This plate is the upper half of the clamp that holds a quadcopter's four arms, and it also carries the circuit boards and the camera cage. With x from the centre line and y rearward from the aircraft's midpoint, in mm, the rotor axes are at (±132, -101) and (±125, 101). The arms' 15 wide ears end 96 from the front axes and 124 from the rear ones. M3 screws come up from below at (±35.9, -67) and (±33.1, 9.1) for the ears, (±15.25, -49.25) and (±15.25, -18.75) for the boards, and (±16.5, -89) for the cage's feet, which lie under the plate. Screws at (±10, -67.5) and (±10, 3) pass through into standoffs. The cage's uprights end at y -94.7. Full thrust of 23 N a rotor lifts each rear ear screw with about 170 N. We need 1,000 a year, for dusty outdoor use.

Ten screws have to find a thread here, and there is no room for loose nuts under the boards. I press a knurled steel nut into a 4.5 mm hole at each of those places, flange on top, so that the screw pulls the plate down on the arm. At 170 N the 6 mm flange bears on 12 mm², or 14 MPa, which phenolic laminate takes easily. The nut's shank is 2.8 mm, so a 3 mm plate keeps it off the arm below.

The outline follows the arm roots and their 15 mm ears, so every arm is backed right to the end of its clamped length. At the front the plate runs on to y -93.2, over the cage's feet and 1.5 mm short of the uprights. The four standoff screws get plain 3.2 mm holes. Two windows, 7 x 36 and 16 x 12, lie on the centre line where nothing is screwed. The piece is flat, so it is drilled and routed from sheet in one set-up.

The part in build123d (millimetres):

```python
"""Counter plate."""

from math import cos, radians, sin
from build123d import *

FRONT_ROTOR, FRONT_SWEEP = (132, -101), -19.5
REAR_ROTOR, REAR_SWEEP = (125, 101), 45
PLATE_T = 3
FRONT_POST = (10, -67.5)
MID_POST = (10, 3)
STACK_Y, STACK_PITCH = -34, 30.5  # standard 30.5 mm board pattern
M3_CLEAR = 3.2
CORNER_R = 2  # routed inside corners
ARM_W, EAR_W = 10, 15
FRONT_EAR, REAR_EAR = -96, -124  # ends of the clamped length, along the arm from the rotor axis
EAR_TAPER, EAR_SCREW_BACK = 4, 6
WAIST = 19
ROOT_FRONT = -73
PRESS_NUT_D = 4.5
CAGE_SCREW, TONGUE_END = (16.5, -89), -93.2
STACK_WINDOW = (STACK_Y, 7, 36, 3)
NOSE_WINDOW = (-82, 16, 12, 4)
FOOT_X = 21
TONGUE_EDGE = [(FOOT_X - 0.3, TONGUE_END), (FOOT_X - 0.3, -85.5), (15, -80)]  # of the counter plate; carries the cage
SIDES = (1, -1)


def profile(points, radius=0):
    """A face through (x, y) or (x, y, corner radius)."""
    with BuildSketch() as sketch:
        Polygon(*[p[:2] for p in points], align=None)
        for p in points:
            r = p[2] if len(p) > 2 else radius
            if r:
                fillet(sketch.vertices().sort_by_distance((p[0], p[1], 0))[0], r)
    return sketch.sketch


def both_sides(half):
    """The points of one side, then their mirror images in x on the way back."""
    return [*half, *[(-p[0], *p[1:]) for p in reversed(half)]]


def pairs(*points):
    return [(side * p[0], *p[1:]) for p in points for side in SIDES]


def square(pitch, y=0):
    return pairs((pitch / 2, y - pitch / 2), (pitch / 2, y + pitch / 2))


def polar(radius, angle):
    return radius * cos(radians(angle)), radius * sin(radians(angle))


def windows(*rows):
    """Round-cornered openings on the middle line."""
    with BuildSketch() as sketch:
        for y, width, length, radius in rows:
            with Locations((0, y)):
                RectangleRounded(width, length, radius)
    return sketch.sketch


def on_arm(front, along, across=0):
    """A point of a left arm in the frame's x and y."""
    (x, y), sweep = (FRONT_ROTOR, FRONT_SWEEP) if front else (REAR_ROTOR, REAR_SWEEP)
    c, s = polar(1, sweep)
    return x + along * c - across * s, y + along * s + across * c


def ear(front):
    """Corners of the clamped length of a left arm, front edge first."""
    end = FRONT_EAR if front else REAR_EAR
    return [on_arm(front, s, v) for s, v in ((end - EAR_TAPER, -EAR_W / 2), (end, -ARM_W / 2), (end, ARM_W / 2), (end - EAR_TAPER, EAR_W / 2))]


FRONT_ROOT = [(15, ROOT_FRONT), on_arm(True, -117, -EAR_W / 2)], [(*on_arm(True, -121, EAR_W / 2), 4), (WAIST, -46, 4)]
REAR_ROOT = [(WAIST, -20, 4), (*on_arm(False, -151, -EAR_W / 2), 4)], [on_arm(False, -138, EAR_W / 2)]
EAR_SCREWS = pairs(on_arm(True, FRONT_EAR - EAR_SCREW_BACK), on_arm(False, REAR_EAR - EAR_SCREW_BACK))
STACK_SCREWS = square(STACK_PITCH, STACK_Y)
BAY_POSTS = pairs(FRONT_POST, MID_POST)
CLAMP_EDGE = [*FRONT_ROOT[0], *ear(True), *FRONT_ROOT[1], *REAR_ROOT[0], *ear(False), *REAR_ROOT[1]]

with BuildPart() as plate:
    with BuildSketch():
        add(profile(both_sides([*TONGUE_EDGE, *CLAMP_EDGE]), CORNER_R))
        with Locations(*BAY_POSTS):
            Circle(M3_CLEAR / 2, mode=Mode.SUBTRACT)
        with Locations(*STACK_SCREWS, *EAR_SCREWS, *pairs(CAGE_SCREW)):
            Circle(PRESS_NUT_D / 2, mode=Mode.SUBTRACT)
        add(windows(STACK_WINDOW, NOSE_WINDOW), mode=Mode.SUBTRACT)
    extrude(amount=PLATE_T)

result = plate.part
```
